The camera frame of a drone gimbal has two uprights, 400 a year in all. The frame slides up and down with them so the operator can balance different cameras, and must return to a known height.

Take z = 0 on top of the lower bar. An M5 screw comes up through that bar and reaches z = 8. The upper bar sits on a spacer whose underside is at z = 69; its M5 screw comes down to z = 59.5. Between them, a slit clamp with a 12 mm bore, 20 mm high, grips the upright by a hand lever. With the standard camera it sits from z = 36 to 56.

Frame and heaviest camera weigh 1.4 kg, shared by both uprights, at up to 1.9 g. Keep it light.

Sliding, gripping and reading a height all happen on one round surface, so the post is turned from 6061 bar.

It is 69 mm long and 11.97 mm across. With 0.03 mm of play in the clamp's bore it slides by hand, and the slit closes on it with little movement of the lever. Each post carries only about 1.4 x 9.81 x 1.9 / 2 = 13 N, so strength is no concern.

A 4.2 mm hole runs right through. It saves weight and is also the tapping size for M5, so both ends are threaded from the same bore: 11 mm deep below and 12 mm above, each 2.5 to 3 mm beyond its screw.

Nine grooves, 5 mm apart from z = 5 to 45, form the balance scale, read at the clamp's lower edge. They are 0.5 mm wide and under 0.3 mm deep, so the clamp slides over them. With the standard camera the clamp's lower edge stands at z = 36, and a taller camera puts it higher still, up to z = 49, where the clamp meets the spacer. A scale that ended at z = 30 would be too short: even the standard camera would leave that edge 5.5 mm clear of the last groove. Chamfered ends help the post into its bore.

The part in FreeCAD (millimetres):

```python
"""Cradle post."""

import FreeCAD as App
import Part
from FreeCAD import Vector

POST_D = 12
POST_LOW = 103
POST_TOP = 172
POST_TICKS = range(5, 46, 5)


def rod(d, low, high):
    return Part.makeCylinder(d / 2, high - low, Vector(0, 0, low))


long = POST_TOP - POST_LOW
r_end = (POST_D - 1) / 2
r_post = (POST_D - 0.03) / 2

p = rod(POST_D - 0.03, 0.5, long - 0.5).multiFuse([
    Part.makeCone(r_end, r_post, 0.5),
    Part.makeCone(r_post, r_end, 0.5, Vector(0, 0, long - 0.5)),
]).removeSplitter()

p = p.cut(rod(4.2, 0, long))
p = p.cut(rod(5, 0, 11))
p = p.cut(rod(5, long - 12, long))
for z in POST_TICKS:
    p = p.cut(rod(POST_D, z, z + 0.5).cut(rod(POST_D - 0.6, z, z + 0.5)))

result = p.removeSplitter()
Part.show(result)
```
